Babies chew the top bar of a crib, so its wood needs a cover that they can bite safely. The bar is 20 mm thick and 34 mm high, with its top edges rounded to 6 mm. Each side has a groove along its whole length, 0.6 mm deep and 2 mm high, whose lower edge is 17 mm below the bar's top. Latches on the front face leave 1118 mm free between them, centred on the bar, and the bar can shift 0.2 mm either way past them. The cover must stay on when a child pulls at it with teeth or fingers, yet go on without tools, screws or glue. The wood should show through. It meets saliva, damp cloths and room temperature. One per crib; 3,000 a year.

One even section along the whole length means that I can extrude the cover and cut it to length. The material is clear PVC in a food grade free of phthalates, since it goes in the mouth.

The wall is 1 mm thick and wraps the top and 17 mm of each side, with a 7 mm outer radius over the bar's 6 mm edges. At the foot of each leg a bead, 0.6 mm deep and 2 mm high, fills the bar's groove. To pass over the wood, each leg springs out 0.6 mm. On about 10 mm of straight leg that strains the wall by roughly 0.9 %, which PVC recovers from. At 1110 mm long it clears the latches by 4 mm at each end, and by 3.8 mm when the bar has shifted. Its hold against a child's pull is to be tested.

The model, in FreeCAD:

```python
"""Teething strip. z = 0 is the foot of its legs, 17 mm below the bar's top."""

import FreeCAD as App
import Part
from FreeCAD import Vector

WOOD_T = 20
BAR_R = 6
STRIP_L, STRIP_T, STRIP_H = 1110, 1, 17
BEAD, BEAD_H = 0.6, 2


def rounded_bar(width, height, radius):
    """Bar along X, centred on y = 0, with its two long top edges rounded."""
    box = Part.makeBox(STRIP_L, width, height, Vector(-STRIP_L / 2, -width / 2, 0))
    edges = [e for e in box.Edges if e.Length > width + 1 and e.CenterOfMass.z > height - 0.01]
    return box.makeFillet(radius, edges)


# grooves for the strip
grooves = [
    Part.makeBox(STRIP_L, 2 * BEAD, BEAD_H, Vector(-STRIP_L / 2, y - BEAD, 0))
    for y in (-WOOD_T / 2, WOOD_T / 2)
]

bar = rounded_bar(WOOD_T, STRIP_H, BAR_R).cut(grooves)

strip = rounded_bar(WOOD_T + 2 * STRIP_T, STRIP_H + STRIP_T, BAR_R + STRIP_T).cut(bar)

result = strip
Part.show(result)
```
